The rod of a magnetic spring has to pull on the moving front plate of a lift axis, and this arm links the two. Sizes are from the rod's axis.

The plate is 15 thick, and its side face stands 26 from the axis. That face has two M5 threads under seats for 7 mm centring sleeves, at mid-thickness, 0.5 below and 34.5 above the axis. The rod is 12 mm across with an M5 thread in its end, and a spacer 10 mm across fills the gap between it and the plane of the plate's back. The rod must be able to find its own place sideways by 0.4 before it is fixed.

The steady pull is 60 N towards the spring, and up to 930 N in a crash without payload, when a buffer stops the 2 kg slide with up to 7700 N and the rod's 0.225 kg pull on the arm. A wall may lie 42 above the axis, and the tool occupies everything ahead of the plate. Yearly need: 150.

The rod sits beside the lower thread, so a screw there would be hidden behind the rod's own seat. The arm is therefore an L: a leg 16 mm wide runs up the plate's side to one M5 screw at the top, and a foot 20 mm high reaches out to the rod.

One screw alone would let the arm swing. Both sleeves are used, 35 mm apart, and the lower one sits almost level with the rod and takes its pull directly. The sideways lever is 26 mm, so a crash gives up to 930 x 26 = 24 Nm. The screw's 5 kN, acting 7.5 mm from the edge, resists 37 Nm.

The arm is 15 thick like the plate, and the rod screw's head is sunk, so nothing reaches the tool. The rod's hole is 5.8 mm, which gives the 0.4 of float. The top ends 1 mm short of the wall.

It is milled from 6061-T6 bar, outline first.

The model, in FreeCAD:

```python
"""Spring arm.

The origin is on the rod's axis, in the plane of the plate's back; y runs towards the plate and z up.
The lift's motor sits in a block 60 wide, with its axis 55 beside the rod's and 18 above it.
"""

import FreeCAD as App
import Part
from FreeCAD import Vector

CLEARANCE = {4: 4.5, 5: 5.5, 6: 6.6}
EDGE = 0.5
FINE_EDGE = 0.3
GRID = 35  # between the two M5 threads in the plate's side, each under a 7 H7 seat for a centring sleeve
SLEEVE_D = 7
SLEEVE_SEAT = 1.6
BLOCK_W = 60
HALF_H = 24
PLATE_T = 15
SET_BACK = 1  # keeps the plate and the arm clear of whatever the block's faces are bolted to
SPRING_Y = -55
SPRING_DROP = 18
ARM_LEG, ARM_H, ARM_TIP, ARM_FILLET, ARM_TIP_R, ARM_TOP_R = 16, 20, 10, 6.5, 5, 1.5
ARM_SEAT_D, ARM_SEAT = 9.5, 5.2
ROD_SCREW_HOLE = 5.8  # lets the rod find its own place by 0.4 before its screw is tightened
GRID_PAIR = [-GRID / 2, GRID / 2]
CLAMP_SIDE = -SPRING_Y - BLOCK_W / 2  # from the spring's axis to the block's side
CLAMP_TOP = HALF_H + SPRING_DROP
ARM_SIDE, ARM_TOP = CLAMP_SIDE + SET_BACK, CLAMP_TOP - SET_BACK
ARM_SLEEVES = [z - SET_BACK for z in GRID_PAIR]  # above the motor's axis


def bore(shape, d, depth, start, direction):
    """The shape with a flat-bottomed hole that runs from start along direction."""
    return shape.cut(Part.makeCylinder(d / 2, depth, start, direction))


def arm_corners():
    """The arm's outline as (y, z, corner radius), clockwise seen from the tool face."""
    leg = ARM_SIDE - ARM_LEG
    return [(ARM_SIDE, ARM_TOP, EDGE), (ARM_SIDE, -ARM_H / 2, EDGE), (-ARM_TIP, -ARM_H / 2, ARM_TIP_R), (-ARM_TIP, ARM_H / 2, ARM_TIP_R),
            (leg, ARM_H / 2, ARM_FILLET), (leg, ARM_TOP, ARM_TOP_R)]


corners = arm_corners()
points = [Vector(0, y, z) for y, z, r in corners]
arm = Part.Face(Part.makePolygon(points + points[:1])).extrude(Vector(PLATE_T, 0, 0))
for y, z, r in corners:
    middle = Vector(PLATE_T / 2, y, z)
    arm = arm.makeFillet(r, [e for e in arm.Edges if e.CenterOfMass.distanceToPoint(middle) < 1e-4])
arm = arm.makeChamfer(FINE_EDGE, [e for e in arm.Edges if abs(e.CenterOfMass.x - PLATE_T / 2) > PLATE_T / 4])

rod_screw = Vector(PLATE_T, 0, 0)
arm = bore(arm, ROD_SCREW_HOLE, PLATE_T, rod_screw, Vector(-1, 0, 0))
arm = bore(arm, ARM_SEAT_D, ARM_SEAT, rod_screw, Vector(-1, 0, 0))

for z in ARM_SLEEVES:
    arm = bore(arm, SLEEVE_D, SLEEVE_SEAT, Vector(PLATE_T / 2, ARM_SIDE, SPRING_DROP + z), Vector(0, -1, 0))

leg_screw = Vector(PLATE_T / 2, ARM_SIDE - ARM_LEG, SPRING_DROP + ARM_SLEEVES[1])
arm = bore(arm, CLEARANCE[5], ARM_LEG, leg_screw, Vector(0, 1, 0))
arm = bore(arm, ARM_SEAT_D, ARM_SEAT, leg_screw, Vector(0, 1, 0))

result = arm
Part.show(result)
```
